In the single reduction stage of a small electric helicopter, this gear turns the mast at 1,400 rpm from a steel pinion of 12 teeth, module 1, 20°, with a profile shift of +0.4, at a centre distance of 62 mm and a ratio of 9.33. It sits on a hub spigot of 31.96 mm with four M3 threads on a 42 mm circle, carries 11 N m steadily and 18 at the peak, and runs without oil inside a ventilated body. A driver must pass through it to reach a motor screw 47 mm from its axis, the pinion's teeth are 16 mm wide, and 60 gears are needed a year.

The ratio and centre distance fix 112 teeth. The pinion's +0.4 shift is matched by −0.4 here, so that the centres stay at 62 mm.

The gear runs dry at a pitch speed of 0.056 × 147 = 8.2 m/s, and acetal on steel suits that. It is also light. The blank is milled and bored in one set-up and then hobbed on an arbor that fits the bore, which keeps the teeth true to it.

Tooth force is 11/0.056 = 196 N, and 321 N at the peak. I make the face 14 mm wide, so the pinion overlaps it by 1 mm on each side and wears no step. Tooth life at this load has to be shown on a rig.

Eight 21 mm holes on a 78 mm circle lighten the web, and any of them lets the driver through at 47 mm. They leave a rim of almost 5 mm under the teeth and spokes of about 9 mm between them.

The part in build123d (millimetres):

```python
"""Main gear."""

import math
from build123d import *

MODULE = 1
GEAR_TEETH = 112
SHIFT = 0.4
BACKLASH = 0.12
GEAR_T = 14
GEAR_BORE = 32
GEAR_PCD = 42
LEAD_IN = 0.4
Z = Vector(0, 0, 1)


def facing(origin, z_dir, x_dir=None):
    return Location(Plane(origin, x_dir=x_dir, z_dir=z_dir))


def polar(r, degrees):
    return r * math.cos(math.radians(degrees)), r * math.sin(math.radians(degrees))


def lead_in(d, mouth, outward, size=LEAD_IN):
    """The chamfer at a hole's mouth."""
    with Locations(facing(mouth, outward)):
        Cone(d / 2 - 2 * size, d / 2 + size, 3 * size, align=(Align.CENTER, Align.CENTER, Align.MAX), mode=Mode.SUBTRACT)


def ring(inner, outer, z0, z1):
    return [(inner / 2, z0), (outer / 2, z0), (outer / 2, z1), (inner / 2, z1)]


GEAR_HOLES = [polar(GEAR_PCD / 2, 90 * k) for k in range(4)]
GEAR_BLANK = ring(GEAR_BORE, MODULE * (GEAR_TEETH + 2 - 2 * SHIFT), 0, GEAR_T)


def involute(teeth, shift):
    """The outline of a spur gear, 20 degrees, with a tooth on +x."""
    pitch, angle = MODULE * teeth / 2, math.radians(20)
    base, root, tip = pitch * math.cos(angle), pitch + MODULE * (shift - 1.25), pitch + MODULE * (shift + 1)
    roll = lambda r: math.tan(math.acos(min(base / r, 1))) - math.acos(min(base / r, 1))
    half = lambda r: math.degrees((MODULE * (math.pi / 2 + 2 * shift * math.tan(angle)) - BACKLASH) / (2 * pitch) + roll(pitch) - roll(r))
    low = max(base, root)
    edges = []
    for a in (360 * k / teeth for k in range(teeth)):
        for s in (-1, 1):
            edges.append(Edge.make_three_point_arc(*[polar(r, a + s * half(r)) for r in (low, (low + tip) / 2, tip)]))
            if low > root:
                edges.append(Edge.make_line(polar(root, a + s * half(low)), polar(low, a + s * half(low))))
        edges += [Edge.make_line(polar(tip, a - half(tip)), polar(tip, a + half(tip))), Edge.make_line(polar(root, a + half(low)), polar(root, a + 360 / teeth - half(low)))]
    return Face(Wire(edges))


with BuildPart() as gear:
    with BuildSketch():
        add(involute(GEAR_TEETH, -SHIFT))
        Circle(GEAR_BLANK[0][0], mode=Mode.SUBTRACT)
        with PolarLocations(39, 8, 22.5):
            Circle(10.5, mode=Mode.SUBTRACT)
        with Locations(*GEAR_HOLES):
            Circle(1.7, mode=Mode.SUBTRACT)
    extrude(amount=GEAR_T)
    lead_in(2 * GEAR_BLANK[0][0], (0, 0, GEAR_T), Z)

result = gear.part
```
